A battery drawer slides into a robot from the back and has to be locked there. Two fixed points are needed, one for each ear on the drawer's back wall. Twenty a year.
- Each stands on a level steel bridge that has an M5 thread, 21 mm in front of the ear's front face.
- The ear's screw is M5, driven from the back, 24 mm above the bridge's top. The ear's own hole lets it shift up and down, but not lengthwise.
- Sheet-metal scatter puts the ear up to 1.5 mm forward or back of its nominal place.
- The drawer weighs 25 kg; pulling away at 2 m/s² drags on the pair with 50 N.
- The drawer's side passes 23 mm inboard of the screw.
- Nobody can reach behind the ear with a spanner once the robot is closed.

Two faces at right angles, one on the bridge and one against the ear, make this a simple angle: 3 mm steel, laser-cut, bent once and zinc-plated.

The upright leg has a hole for an M5 clinch nut, 24 mm up. The nut is pressed in for good, so the screw is driven from the back with one tool and no hand behind it. The leg is 36 mm high, which leaves metal above the nut.

The foot is 32 mm long. Its hole is a slot with 3 mm between centres, so the bracket can be set 1.5 mm either way until it lies flat on the ear. Without that, the screw would bend the ear or drag the drawer off its stop.

At 24 mm wide it keeps 11 mm from the passing drawer. Each bracket takes 25 N at 24 mm height, and 25 × 24 / (24 × 3² / 6) = 17 N/mm² at the bend, so stiffness and the nut's seat set the thickness, not strength.

CAD program (CadQuery, mm):

```python
"""Tray bracket. Stands on a rear caster's bridge, and is set to the drawer's ear."""

import cadquery as cq

BRACKET_FOOT = 32
BRACKET_HOLE = 21
TRAY_SHIFT = 3
TRAY_BRACKET_T, TRAY_BRACKET_W, TRAY_BRACKET_LEG, TRAY_BRACKET_RISE = 3, 24, 36, 24
CLEAR = {3: 3.4, 4: 4.5, 5: 5.5, 6: 6.6}
CLINCH_HOLE = {3: 4.2, 4: 5.4, 5: 6.4, 6: 8.7}


def folded(foot, leg, thickness):
    """The section of a bent sheet; bends have an inner radius of one thickness."""
    return (
        cq.Workplane("XZ")
        .moveTo(-foot, 0)
        .lineTo(-2 * thickness, 0)
        .tangentArcPoint((0, 2 * thickness), relative=False)
        .lineTo(0, leg)
        .lineTo(-thickness, leg)
        .lineTo(-thickness, 2 * thickness)
        .tangentArcPoint((-2 * thickness, thickness), relative=False)
        .lineTo(-foot, thickness)
        .close()
    )


thickness = TRAY_BRACKET_T
width = TRAY_BRACKET_W
leg = TRAY_BRACKET_LEG
rise = TRAY_BRACKET_RISE
size = 5
shift = TRAY_SHIFT

bracket = folded(BRACKET_FOOT, leg, thickness).extrude(width / 2, both=True)
clinch_hole = cq.Workplane("YZ").center(0, rise).circle(CLINCH_HOLE[size] / 2).extrude(-thickness)
slot = (
    cq.Workplane("XY")
    .center(-BRACKET_HOLE, 0)
    .slot2D(shift + CLEAR[size], CLEAR[size])
    .extrude(thickness)
)

result = bracket.cut(clinch_hole).cut(slot)
```
